A small waterjet's shaft joins a motor to an impeller at 5,800 rpm. Torque peaks at 4 N m, and the impeller pushes forward with up to 200 N.

Datum: the aft end; distances run forward.
- 0 to 12 mm: water-lubricated plastic bush, 6.15 mm bore.
- 27 to 65: impeller hub, 10 mm bore, with a 3 x 3 x 20 mm key centred at 46. An M8 lock nut and washer hold it from astern.
- 164 to 184: hardened seal sleeve, 10 mm bore, which bears on the bearings and passes the thrust to them.
- 184 to 200: two ball bearings, 10 mm bore, held by an E-clip for an 8 mm groove.
- From 206: coupling hub, 10 mm bore, 16 mm deep, with a set screw at 212.
- The aft part runs in fresh or salt water.
- Impeller and seal sleeve must be replaceable.
- 120 a year.

Hubs, sleeve and bearings slide on from one end or the other, so the shaft is thickest in the middle: 12 mm from 65 to 164 mm, with 10 mm seats on both sides. The two steps are the thrust path. The impeller pushes on the first, and the second pushes the sleeve against the bearings. Each has 35 mm², so 200 N gives 6 MPa.

Torque runs from the coupling to the key, and its weakest section is the clip groove: 16 x 4,000 / (π x 8³) = 40 MPa in shear, about a third of what 316 bears. The 6.2 mm undercut behind the M8 thread lies astern of the key and carries no drive torque.

The tail is 6 mm, which leaves 0.15 mm for water in the bush. A flat at 212 mm keeps the set screw from scoring the seat.

It is turned at both ends, the keyway and flat are milled, and all seats are then ground between centres, so they run true to each other. Each end has a 1.6 mm centre hole for that. In a plain inner corner a grinding wheel leaves a radius, which would hold the square-edged impeller hub off its step by up to that radius. So the 10 mm seats have a relief groove at each step, 1.5 mm wide and 0.2 mm deep. It is turned with a tool nose of 0.2 mm at most, so that its own corner stays below the seat. The grooves leave 9.6 mm, where the torque gives 23 MPa, so the clip groove stays the weakest section.

CAD program (CadQuery, mm):

```python
"""Shaft, along Z with its forward end up. Its aft end, from which the brief measures, lies at z = 126."""

import cadquery as cq

IMPELLER_X = 153
HUB_L = 38
KEY_X, KEY_L, KEY, KEY_DEPTH = 172, 20, 3, 1.8  # DIN 6885
HOUSING_X = 302
HOUSING_L = 24
BEARING = (10, 26, 8)
TRACK_L = 20
SHAFT_X, SHAFT_END, JOURNAL_D, THREAD_X, SHAFT_D = 126, 347, 6, 139, 12
SET_SCREWS = [(338, 4.5), (359, 3.5)]
RELIEF_L, RELIEF_D = 1.5, 9.6  # grooves at both steps clear the grinding wheel's corner; their own corners have 0.2 mm radius at most
CENTRE = [(0, 3.5), (0.8, 3.5), (0.8, 1.5), (1.67, 0)]  # radius and depth of the 60 deg centre hole in each end

BEARING_X = HOUSING_X + HOUSING_L - 2 * BEARING[2]
CLIP_X = HOUSING_X + HOUSING_L
SEAT_X, TRACK_X = IMPELLER_X + 0.5, BEARING_X - TRACK_L
SHAFT_PROFILE = [(JOURNAL_D / 2 - 0.6, SHAFT_X), (JOURNAL_D / 2, SHAFT_X + 0.6), (JOURNAL_D / 2, THREAD_X), (4, THREAD_X + 1), (4, SEAT_X - 2.5), (3.1, SEAT_X - 2.5), (3.1, SEAT_X),
                 (4.5, SEAT_X), (5, SEAT_X + 0.5), (5, IMPELLER_X + HUB_L - RELIEF_L), (RELIEF_D / 2, IMPELLER_X + HUB_L - RELIEF_L), (RELIEF_D / 2, IMPELLER_X + HUB_L),
                 (SHAFT_D / 2, IMPELLER_X + HUB_L), (SHAFT_D / 2, TRACK_X), (RELIEF_D / 2, TRACK_X), (RELIEF_D / 2, TRACK_X + RELIEF_L), (5, TRACK_X + RELIEF_L),
                 (5, CLIP_X), (4, CLIP_X), (4, CLIP_X + 1.05), (5, CLIP_X + 1.05), (5, SHAFT_END - 0.6), (4.4, SHAFT_END)]

flat_x, flat = SET_SCREWS[0]

keyway = (
    cq.Workplane("YZ", origin=(-7, 0, KEY_X))
    .rect(KEY, KEY_L)
    .extrude(7 - (5 - KEY_DEPTH))
    .edges("|X")
    .fillet(KEY / 2 - 0.01)
)
screw_flat = cq.Workplane("YZ", origin=(-7, 0, flat_x)).rect(12, 8).extrude(7 - flat)

shaft = (
    cq.Workplane("XZ")
    .polyline([*((r, SHAFT_X + depth) for r, depth in CENTRE), *SHAFT_PROFILE, *((r, SHAFT_END - depth) for r, depth in reversed(CENTRE))])
    .close()
    .revolve(360, (0, 0, 0), (0, 1, 0))
    .cut(keyway)
    .cut(screw_flat)
)

result = shaft
```
